A stereo sensor on a robot's wrist needs a housing against dust and knocks. Datum: centre of the mounting face, x forward, z up.

- The mount is a 90 mm square plate below the datum. A 66 mm round heat boss rises from it to z = 10.2.
- The sensor is 118 wide, 30 high and 96 long. Its front is at x = 50 and its underside at z = 11. Four M4 screws on a 76 mm square come up from the mount into it and must also hold the housing.
- A bezel, fixed to the sensor, closes the front at x = 50. Its back plate is 132 × 52 mm with 16 mm corners, centred at z = 26.
- An M12 panel connector faces backward at y = −42, z = 26. It needs about 35 mm behind the sensor for nut and leads.

Keep it light, since it rides at the end of a long arm. 50 a year.

Fifty a year won't pay for a mould, and the shape is a hollow shell that tapers at one end. Sintered PA12 gives that in one piece, at low weight, with 3 mm walls.

From x = −55 forward the section is the bezel's, 132 × 52 mm. The front is fully open, so sensor and connector nut go in that way. Behind, the body draws in to 116 × 36 mm at x = −88. That leaves 39 mm inside behind the sensor for the connector, whose hole is 12.3 mm.

Four bosses of 12 mm diameter rise from the floor to z = 11, and the M4 screws pass through them. Tightened, the screws clamp the case between mount and sensor, so the walls carry none of the sensor's weight. The floor has a 66.6 mm opening, which lets the heat boss through with 0.3 mm all round.

A shallow groove runs round the tail.

CAD program (build123d, mm):

```python
"""Camera case."""

from functools import cache
from build123d import *

UP = (Align.CENTER, Align.CENTER, Align.MIN)
DOWN = (Align.CENTER, Align.CENTER, Align.MAX)
SIDES = (-1, 1)
CLEAR = {2.5: 2.9, 3: 3.4, 4: 4.5, 5: 5.5, 6: 6.6, 8: 9}
ADAPTER_HOLES = 76
CAMERA_W, CAMERA_H, CAMERA_R, CAMERA_WALL = 132, 52, 16, 3
CAMERA_BACK, CAMERA_WAIST, CAMERA_FRONT, CAMERA_BACK_W, CAMERA_BACK_H = -88, -55, 50, 116, 36
CAMERA_PLUG_Y = -42
CAMERA_SEAM_X, CAMERA_SEAM = -76, 0.8
SENSOR_H = 30
HEAT_BOSS_D = 66


def grid_points(width, length, x=0, y=0):
    return [(x + i * width / 2, y + k * length / 2) for i in SIDES for k in SIDES]


def on_face(points, z=0, flip=False):
    """Places on a level face; z of each points out of the material."""
    return [Pos(x, y, z) * Rot(180 * flip, 0, 0) for x, y in points]


def drill(places, d, depth):
    with Locations(*places):
        Cylinder(d / 2, depth, align=DOWN, mode=Mode.SUBTRACT)


CAMERA_SCREWS = grid_points(ADAPTER_HOLES, ADAPTER_HOLES)
SENSOR_Z = (CAMERA_H - SENSOR_H) / 2
CAMERA_PLUG = Pos(CAMERA_BACK, CAMERA_PLUG_Y, CAMERA_H / 2) * Rot(0, -90, 0)


def camera_section(x):
    return Plane((x, 0, CAMERA_H / 2), (0, 1, 0), (1, 0, 0))


def camera_body(inset):
    """Straight in front, drawn in toward the plug."""
    middle = (CAMERA_BACK + CAMERA_WAIST) / 2
    rows = [(CAMERA_BACK + inset, CAMERA_BACK_W, CAMERA_BACK_H), (middle, CAMERA_W - 4, CAMERA_H - 4), (CAMERA_WAIST, CAMERA_W, CAMERA_H)]
    with BuildPart() as body:
        for x, w, h in rows:
            with BuildSketch(camera_section(x)):
                RectangleRounded(w - 2 * inset, h - 2 * inset, CAMERA_R - inset)
        loft()
        extrude(body.faces().sort_by(Axis.X)[-1], CAMERA_FRONT - CAMERA_WAIST)
    return body.part


@cache
def make_camera_case():
    with BuildPart() as case:
        add(camera_body(0))
        with Locations(camera_section(CAMERA_SEAM_X)):  # the groove round its tail
            Box(CAMERA_W, CAMERA_H, CAMERA_SEAM, mode=Mode.SUBTRACT)
        add(camera_body(CAMERA_SEAM))
        add(camera_body(CAMERA_WALL), mode=Mode.SUBTRACT)
        with Locations(*on_face(CAMERA_SCREWS, 1)):  # bosses under the sensor
            Cylinder(6, SENSOR_Z - 1, align=UP)
        drill(on_face(CAMERA_SCREWS, SENSOR_Z), CLEAR[4], SENSOR_Z)
        drill([Pos(0, 0, CAMERA_WALL)], HEAT_BOSS_D + 0.6, CAMERA_WALL)
        drill([CAMERA_PLUG], 12.3, CAMERA_WALL)
    return case.part


result = make_camera_case()
```
